The rear ball bearing of a servo motor lives in an aluminium end piece that reaches about 120 °C. Bored directly in aluminium, its seat would loosen and wear, so a separate lining is wanted.

What it meets, measured from the floor of the seat:
- the end piece: seat 60 mm, JS6, 16.5 mm deep;
- a wave washer in the first 1.5 mm, which pushes the bearing forward with 125 N;
- the bearing's outer ring, 52 mm x 15 mm, in the rest. It must creep along the axis as the shaft warms, yet stay centred.

The lining may never turn or work loose, from -30 to 125 °C. The end piece can be heated to 150 °C for fitting. One per motor, 3,000 a year.

Steel expands like the bearing ring, so the clearance between them grows far less with heat than it would in bare aluminium. C45 is hard enough for a seat on which the ring only creeps, and a plain ring turns quickly from tube.

Two fits decide the part. Outside, it is 60.1 mm, 0.10 mm over the seat. Between 20 and 125 °C the aluminium gains about 0.07 mm on the steel, so some grip is left at the hot end. At 150 °C the heated seat opens far enough to drop it in.

Inside, the bore is 52.02 mm: 0.02 mm lets the outer ring slide under 125 N without rattling. Shrinking closes the bore by about a quarter of the interference, so it is honed to size once it is in. At 125 °C the fit has lost 0.07 mm and the bore springs open by a quarter of that, so the clearance is then about 0.04 mm; in bare aluminium it would be 0.08 mm. At -30 °C about 0.01 mm is left, and the ring still slides.

At 16.5 mm the bush lines the whole seat, washer space included. Chamfers of 0.5 mm at every edge lead in both the bush and the bearing.

The part in OpenSCAD (millimetres):

```openscad
// Rear bush.

$fn = 180;

FLANGE_T = 14;
HOUSING_L = 268;
LEAD_IN = 0.5;
BELL_PLATE = 4.5;
REAR_BEARING = [25, 52, 15];
REAR_BEARING_Z = -285;
REAR_SLIDE = 0.02;
REAR_BUSH_D = 60;
REAR_BUSH_SHRINK = 0.1;
HOUSING_Z = -FLANGE_T;
BELL_Z = HOUSING_Z - HOUSING_L;
REAR_SHOULDER_Z = REAR_BEARING_Z + REAR_BEARING[2];
BELL_BOSS_H = REAR_SHOULDER_Z - BELL_Z;

REAR_BUSH = [REAR_BEARING[1] + REAR_SLIDE, REAR_BUSH_D + REAR_BUSH_SHRINK, BELL_BOSS_H + BELL_PLATE];

module bearing_bush(bore, outside, length) {
    r = bore / 2;
    R = outside / 2;
    rotate_extrude()
        polygon([
            [r + LEAD_IN, 0],
            [R - LEAD_IN, 0],
            [R, LEAD_IN],
            [R, length - LEAD_IN],
            [R - LEAD_IN, length],
            [r + LEAD_IN, length],
            [r, length - LEAD_IN],
            [r, LEAD_IN]
        ]);
}

bearing_bush(REAR_BUSH[0], REAR_BUSH[1], REAR_BUSH[2]);
```
